- The tub of a bench box for fifteen pipette tips, which must show through it. 100,000 a year.
- Datum: middle of the rim on which the lid lands; y rearward, z up.
- Rack: skirt 117.6 × 78.0 mm, 1.4 thick, stands at z −3.5 and puts up to 15 N on one support. Corner legs reach z −14. Sprung noses press the end walls at y ±31.2, z −11.7, and need a catch.
- Tip points hang to z −137.5.
- Lid: rim 123 × 83, corner radius 6.5, wall 1.0; it laps a lip on the tub's rim, so that drips run off outside. Two knuckles 13.2 wide, bore 3.25, at x ±45, y 47.5, z 0. Open 115°, it rests 8.6 to 11.5 behind that axis and 3.8 to 3.0 below, with 30 N in all.
- Latch, from the front face at y −41.5: lid's barb at x −4.4, z −3.0, 0.2 off the face; lid's bead at x 4.4, 0.7 proud, up to z 2.4.
- Steam at 121 °C, ethanol, bleach.

Steam, bleach and the need to see the tips lead to natural medical PP. Injection moulding forms the tub with its ribs, pins and hook in one shot.

- **Depth:** the floor lies at z −139.4, 1.9 mm under the longest tip. A 1 mm foot ring keeps the gate off the bench.
- **Walls:** 1.5 mm, tapering 4 mm a side, so the deep core lets go.
- **Rack seat:** eight ribs 1.2 mm wide run out into the tapering walls. With the rack centred, 15 N on about 1 mm² of contact is 15 MPa; with it pushed to one end, the contact at the other more than halves and may dent, which is to be tested.
- **Catches:** four pips 0.25 mm high. Stripping them off the core stretches the 118 mm length by 0.5 mm, or 0.4%.
- **Hinge:** 3 mm pins between cheeks 13.8 mm apart leave the knuckles 0.6 mm of end play. The ledges behind them tilt 15°, so the open lid is pressed on to its pins.
- **Latch:** a stiff hook overlaps the lid's bead by 0.5 mm. The window behind its barb saves a slide in the mould.

The model, in build123d:

```python
"""Body. Origin: the middle of the rim."""

from math import atan, degrees, radians, tan
from build123d import *

LENGTH, WIDTH, HEIGHT = 123, 83, 142  # outside, at the rim on which the lid lands
LID_DEPTH = 35
WALL, FLOOR, LID_WALL = 1.5, 1.6, 1  # a heavy tub and a light lid keep the open box steady
BLEND = 0.35  # in inside corners
CORNER = 6.5
FLOOR_EDGE = 0.6
TAPER = 4  # a side, from rim to floor
SLOPE = TAPER / HEIGHT
DRAFT = degrees(atan(SLOPE))
RIB_DRAFT = 0.5
SHUT_OFF = 3
BAND, BAND_HEIGHT = 0.5, 2  # round the body's rim
MOUTH_INSET = BAND + WALL
LIP = 1.2
LIP_PLAY = 0.3
LIP_DRAFT = 8
FOOT, FOOT_WIDTH, FOOT_EDGE, FOOT_DRAFT = 1, 1.1, 0.5, 10  # the wall runs on as a foot ring, which keeps the gate off the bench
SEAT = 3.5  # below the rim
SEAT_RIB, SEAT_REACH, SEAT_RUN = 1.2, 1.6, 85  # width, reach and run
SEAT_X, SEAT_Y = 39, 26
SEAT_INSET = MOUTH_INSET + SEAT * SLOPE
PLAY_Y = 0.4
RACK_WIDTH = WIDTH - 2 * (SEAT_INSET + PLAY_Y)
RACK_CORNER = CORNER - MOUTH_INSET
LEG, LEG_WIDTH = 10.5, 10
SLIT = 1.2
TONGUE = LEG_WIDTH - RACK_CORNER - SLIT
TONGUE_Y = RACK_WIDTH / 2 - LEG_WIDTH + TONGUE / 2
NOSE_DROP = 8.2
NOSE_BACK = 55
NOSE_RISE = 1 / tan(radians(NOSE_BACK))
PIP, PIP_WIDTH, PIP_LAND, PIP_RAMP, PIP_PLAY = 0.25, 3, 0.4, 1.2, 0.2  # low enough to strip off the core
HOOK_WIDTH, HOOK_X, HOOK_RISE, HOOK_ROOT, HOOK_OUT = 8, 4.4, 5, 10, 2.8
HOOK_GAP = 1.1
WINDOW = 4.8
HOOK_TOP, HOOK_CHAMFER = 1.4, 0.6  # the flat on the hook's end, and chamfers that guide the hooks past each other
BEAD, BEAD_WIDTH, BEAD_LAND = 0.7, 10, 2.4
OVERLAP, BARB_BACK, BARB_LAND, LATCH_PLAY = 0.5, 48, 0.4, 0.15  # latched, nothing is strained
BACK_RISE = 1 / tan(radians(BARB_BACK))
BARB_TIP, BARB_HEIGHT = BEAD - OVERLAP, BEAD_LAND + LATCH_PLAY + OVERLAP * BACK_RISE
HINGE_OFFSET = 6  # the pins lie behind the rear wall, level with the rim
HINGE_Y = WIDTH / 2 + HINGE_OFFSET
HINGE_X = 45
PIN = 3
END_PLAY = 0.6
CHEEK, CHEEK_RADIUS, CHEEK_DROP, CHEEK_END = 1.4, 2.8, 28, 4
FORK = 1.4
CLIP_WIDTH = 8
CLIP_GAP = 1.2
KNUCKLE = CLIP_WIDTH + 2 * (CLIP_GAP + FORK)
SPAN = KNUCKLE + END_PLAY + CHEEK
LEDGE_BACK, LEDGE_DROP, LEDGE_WIDTH, LEDGE_TILT = 11.5, 3, 3, 15
LEDGE_REAR = Vector(LEDGE_BACK, -LEDGE_DROP)
LEDGE_FRONT = LEDGE_REAR - Vector(LEDGE_WIDTH, 0).rotate(Axis.Z, LEDGE_TILT)


def front(width=WIDTH):
    """A section through the front edge of an outline so wide: outward from it, and up."""
    return Plane((0, -width / 2, 0), x_dir=(0, -1, 0), z_dir=(-1, 0, 0))


def rear(x=0):
    """A section through the hinge: rearward from the pin's axis, and up from it."""
    return Plane((x, HINGE_Y, 0), x_dir=(0, 1, 0), z_dir=(1, 0, 0))


def outline(inset=0):
    """The outline of the rim, or one inside it."""
    return RectangleRounded(LENGTH - 2 * inset, WIDTH - 2 * inset, CORNER - inset)


def tub(depth, edge, inset=0, over=0):
    """A drafted block that hangs from z = 0; inset: from the rim's outline; over: how far it runs on above the rim."""
    with BuildPart() as block:
        with BuildSketch(Plane.XY.offset(over)):
            Rectangle(LENGTH - 2 * (inset - over * SLOPE), WIDTH - 2 * (inset - over * SLOPE))
        extrude(amount=-depth - over, taper=DRAFT)
        fillet(block.edges().group_by(Axis.Z)[1], CORNER - inset)
        fillet(block.faces().sort_by(Axis.Z)[0].edges(), edge)
    return block.part


def lug(section, width, draft=RIB_DRAFT, widest=0):
    """A section given its width along x, as at z = 0, with sides that are drafted both ways from the height widest."""
    with BuildPart() as part:
        with BuildSketch(Plane.XY.offset(widest)):
            Rectangle(width - 2 * widest * tan(radians(draft)), 2 * WIDTH)
        extrude(amount=LID_DEPTH, both=True, taper=draft)
        extrude(section, amount=2 * width, both=True, mode=Mode.INTERSECT)
    return part.part


def window(root):
    """The tapered opening behind a hook, from its root up to the barb's back: the mould needs no slide for the barb."""
    with BuildSketch(front()) as section:
        Polygon((0, 0), (-WALL, 0), (-WALL, -root), (HOOK_GAP + root * SLOPE / 2, -root), (HOOK_GAP, 0),
                (HOOK_GAP, BARB_HEIGHT - (HOOK_GAP - BARB_TIP) * BACK_RISE), (BARB_TIP, BARB_HEIGHT), align=None)
    return lug(section.sketch, WINDOW, SHUT_OFF, -root)


def latch(root, sunk):
    """The hook and the bead of one half, side by side; root: how far the hook runs down the front wall; sunk: how far into it."""
    with BuildSketch(front()) as tab:
        Polygon((-sunk, 0), (-sunk, -root), (HOOK_OUT - root * SLOPE / 2, -root), (HOOK_OUT, 0),
                (HOOK_OUT - HOOK_RISE * SLOPE / 2, HOOK_RISE), (HOOK_GAP, HOOK_RISE), (HOOK_GAP, 0), align=None)
        fillet(tab.vertices().sort_by_distance((HOOK_GAP, 0, 0))[0], BLEND)
    with BuildSketch(front()) as barb, Locations((BARB_TIP, HOOK_RISE)):
        Rectangle(HOOK_GAP, HOOK_RISE - HOOK_GAP, align=(Align.MIN, Align.MAX))
    with BuildPart() as hook:
        add(lug(tab.sketch, HOOK_WIDTH))
        chamfer(hook.faces().sort_by(Axis.Z)[-1].edges().filter_by(Axis.Y), HOOK_CHAMFER)
        add(lug(barb.sketch, WINDOW, SHUT_OFF))
        add(window(root), mode=Mode.SUBTRACT)
        with BuildSketch(front()):  # lead-in
            Polygon((BARB_TIP, BARB_HEIGHT + BARB_LAND), (HOOK_OUT - HOOK_TOP, HOOK_RISE), (BARB_TIP, HOOK_RISE), align=None)
        extrude(amount=HOOK_WIDTH, both=True, mode=Mode.SUBTRACT)
    with BuildSketch(front()) as bead:
        Polygon((-sunk, 0), (-sunk, -BEAD_LAND - (BEAD + sunk) * BACK_RISE), (BEAD, -BEAD_LAND), (BEAD, 0), align=None)
    return [Pos(HOOK_X, 0) * hook.part, Pos(-HOOK_X, 0) * lug(bead.sketch, BEAD_WIDTH)]


root, down = -HINGE_OFFSET - WALL, Vector(0, -WALL)
foot_inset, rise = BAND + TAPER + FOOT_WIDTH, PIP * NOSE_RISE
with BuildPart() as room:
    add(tub(HEIGHT - FOOT - FLOOR, FLOOR_EDGE, MOUTH_INSET, over=LIP))
    with BuildSketch(Plane.XY.offset(-SEAT)):  # eight ribs, which run out into the walls
        with GridLocations(2 * SEAT_X, WIDTH - 2 * SEAT_INSET, 2, 2):
            SlotOverall(2 * SEAT_REACH, SEAT_RIB, rotation=90)
        with GridLocations(LENGTH - 2 * SEAT_INSET, 2 * SEAT_Y, 2, 2):
            SlotOverall(2 * SEAT_REACH, SEAT_RIB)
    extrude(amount=-SEAT_RUN, taper=-RIB_DRAFT, mode=Mode.SUBTRACT)
with BuildSketch(front(LENGTH)) as pip, Locations((-SEAT_INSET - NOSE_DROP * SLOPE, PIP_PLAY - SEAT - NOSE_DROP)):
    Polygon((PIP, -rise), (PIP, rise + PIP_LAND + 2 * PIP_RAMP), (-PIP, rise + PIP_LAND), (-PIP, rise), align=None)
with BuildSketch(rear()) as cheek:
    Circle(CHEEK_RADIUS)
    Polygon((root, 0), (root, -CHEEK_DROP), LEDGE_REAR - Vector(0, CHEEK_END), LEDGE_REAR, LEDGE_FRONT, (CHEEK_RADIUS, 0), align=None)
with BuildPart() as body:
    add(tub(HEIGHT, FOOT_EDGE, BAND))
    with BuildSketch():  # band
        outline()
    extrude(amount=-BAND_HEIGHT, taper=DRAFT)
    with BuildSketch():  # lip
        outline(LID_WALL + LIP_PLAY)
    extrude(amount=LIP, taper=LIP_DRAFT)
    add(room.part, mode=Mode.SUBTRACT)
    with BuildSketch(Plane.XY.offset(-HEIGHT)):  # inside the foot ring
        RectangleRounded(LENGTH - 2 * foot_inset, WIDTH - 2 * foot_inset, CORNER - BAND - FOOT_WIDTH)
    extrude(amount=FOOT, taper=FOOT_DRAFT, mode=Mode.SUBTRACT)
    with PolarLocations(0, 2, 90), GridLocations(2 * TONGUE_Y, 0, 2, 1):
        add(lug(pip.sketch, PIP_WIDTH, widest=-SEAT - LEG))
    add(latch(HOOK_ROOT, BAND + LID_WALL / 2))
    with GridLocations(2 * HINGE_X, 0, 2, 1), GridLocations(SPAN, 0, 2, 1):
        add(lug(cheek.sketch, CHEEK))
    with BuildSketch(rear(-HINGE_X), rear(HINGE_X)):  # pin and ledge
        Circle(PIN / 2)
        Polygon(LEDGE_FRONT, LEDGE_FRONT + down, LEDGE_REAR + down, LEDGE_REAR, align=None)
    extrude(amount=SPAN / 2, both=True)

result = body.part
```
